- Fills the floor of a wafer etcher's cassette bay between a side wall and the cassette lift beside it. The bay has one at its left wall and one at its right.
- Walls: upright painted steel sheet, 1.5 mm thick and 354 mm deep from front to back. The floor's upper face lies level with the front sill.
- Lift platforms rise and sink past this level with up to 370 N. Their edges are 145 mm from the left wall and 133 mm from the right. At least 25 mm must stay open so that no finger is squeezed.
- A motor lies under the right-hand floor, its top 5 mm below the floor's upper face.
- Load: a resting hand, 50 N at the free edge.
- Cleanroom air, wiped down.
- 120 a year.

The width follows from the finger gap. A 100 mm strip leaves 45 mm to the left platform and 33 mm to the right one. At 110 mm the right gap would be 23 mm, less than the 25 mm asked.

It is a plain rectangle, 100 x 354 mm, laser-cut from 1.5 mm DC01 steel, welded along the wall and painted with it. Being flat and without holes, the same blank serves left and right.

The sheet must stay thin, because a motor lies close below. At 1.5 mm there are 3.5 mm of air over it. With the hand's 50 N spread along the free edge, the strip sinks 50 x 100³ / (3 x 200 000 x 100) = 0.8 mm, and the stress at the wall is 50 x 100 / (354 x 1.5² / 6) = 38 MPa. Pressed at one spot it gives more, which should be tried on the first bay.

The model, in CadQuery:

```python
"""Bay floor."""

import cadquery as cq

T = 1.5  # thickness of the sheet
FRAME_FRONT = 120
BAY_BACK = 474

BAY_FLOOR_W = 100

result = cq.Workplane("XY").box(
    BAY_FLOOR_W, BAY_BACK - FRAME_FRONT, T, centered=(False, True, False)
).translate((0, 0, -T))
```
